The upper arm of a fast picking robot is a carbon tube, 50 mm outside and 46 mm inside, and its outer end needs a fitting that carries the elbow. The elbow is a cross bar 17.92 mm in diameter and 66 mm long, square to the tube, its axis 90 mm beyond the tube's end; forearm sockets swing close by at both ends of the bar, and a spring 18 mm across, which joins the two forearms 52 mm from the elbow, comes close to the fitting when they fold toward the arm. A 5 mm pin through one wall of the tube, 18 mm inside its end, and another from the same side, 4 mm into the cross bar, set the bar parallel to the shoulder. The forearms load it with up to 490 N across the arm and, by pulling unequally, with a couple of about 110 N m that twists or bends it; every gram is swung at each pick, and 90 are used a year.

Low mass and a true cross bore matter most, so this is turned from 6061-T6 bar and then reamed across.

A 45.8 mm spigot, 35 mm long, is glued into the tube with 0.1 mm of room all round. Twisted by 110 N m, its 4,900 mm² of glue sees 110,000 / (4,900 × 22.9) = 1 MPa. The spigot is bored to 36 mm, because its core would only add mass.

Outside the tube the body tapers from 50 to 30 mm, to leave room for the sockets and the spring. The cross bore is 18 mm, which leaves a thin glue gap round the bar and 6 mm of metal on either side and at the end. Where the taper ends, the couple can bend the 30 mm section to 110,000 / 2,650 = 42 MPa, and 490 N at 54 mm adds 10. At the cross bore the glued bar backs up the thinner walls; that place is still to be tested.

The pins only set the angle while the glue cures, and back it up later.

The model, in build123d:

```python
"""Arm tip. Plugs the tube's end at z = 0."""

from math import acos, sin, tan
from build123d import *

UP = (0, 0, 1)
LEFT = (-1, 0, 0)
BACK = (0, 1, 0)


def grid(xs, ys, zs):
    return [(x, y, z) for x in xs for y in ys for z in zs]


UPPER_ARM = 410
ARM_TUBE_D, ARM_TUBE_BORE, ARM_TUBE_X = 50, 46, (52, 320)
ARM_PIN_D = 5
ARM_PIN_X = (86, 302)
TIP_SPIGOT, TIP_BORE, TIP_D, TIP_OVER, CROSS_BAR_D = 35, 36, 30, 15, 18


def at(point, way=UP):
    return Plane(point, z_dir=way).location


def outline(corners, plane=Plane.XY):
    """A face through corners (x, y) or (x, y, radius)."""
    edges, ends = [], []
    for before, corner, after in zip(corners[-1:] + corners[:-1], corners, corners[1:] + corners[:1]):
        p, radius = Vector(*corner[:2]), corner[2] if len(corner) > 2 else 0
        a, b = (Vector(*before[:2]) - p).normalized(), (Vector(*after[:2]) - p).normalized()
        half = acos(max(-1, min(1, a.dot(b)))) / 2
        ends.append((p + a * radius / tan(half), p + b * radius / tan(half)) if radius else (p, p))
        if radius:
            edges.append(Edge.make_three_point_arc(ends[-1][0], p + (a + b).normalized() * (radius / sin(half) - radius), ends[-1][1]))
    edges += [Edge.make_line(p[1], q[0]) for p, q in zip(ends, ends[1:] + ends[:1]) if (p[1] - q[0]).length > 1e-6]
    return plane * Face(Wire(edges))


def turned(profile, mode=Mode.ADD, place=Location()):
    """Revolves corners (radius, z) about z."""
    revolve(place * outline(profile, Plane.XZ), Axis(place.position, Plane(place).z_dir), mode=mode)


def pegs(d, length, points, way=UP, mode=Mode.ADD):
    with Locations(*[at(p, way) for p in points]):
        Cylinder(d / 2, length, align=(Align.CENTER, Align.CENTER, Align.MIN), mode=mode)


def holes(d, depth, points, way=UP):
    pegs(d, depth, points, way, Mode.SUBTRACT)


plug, elbow = ARM_TUBE_BORE / 2 - 0.1, UPPER_ARM - ARM_TUBE_X[1]
with BuildPart() as part:
    turned([(0, 2), (TIP_BORE / 2, 2), (TIP_BORE / 2, -TIP_SPIGOT), (plug - 1, -TIP_SPIGOT), (plug, 1 - TIP_SPIGOT), (plug, 0), (ARM_TUBE_D / 2, 0), (ARM_TUBE_D / 2, 6), (TIP_D / 2, 36),
            (TIP_D / 2, elbow + TIP_OVER - 2), (TIP_D / 2 - 2, elbow + TIP_OVER), (0, elbow + TIP_OVER)])
    holes(CROSS_BAR_D, TIP_D + 2, [(0, -TIP_D / 2 - 1, elbow)], BACK)
    holes(ARM_PIN_D, ARM_TUBE_D, grid([0], [0], (ARM_PIN_X[1] - ARM_TUBE_X[1], elbow)), LEFT)

result = part.part
```
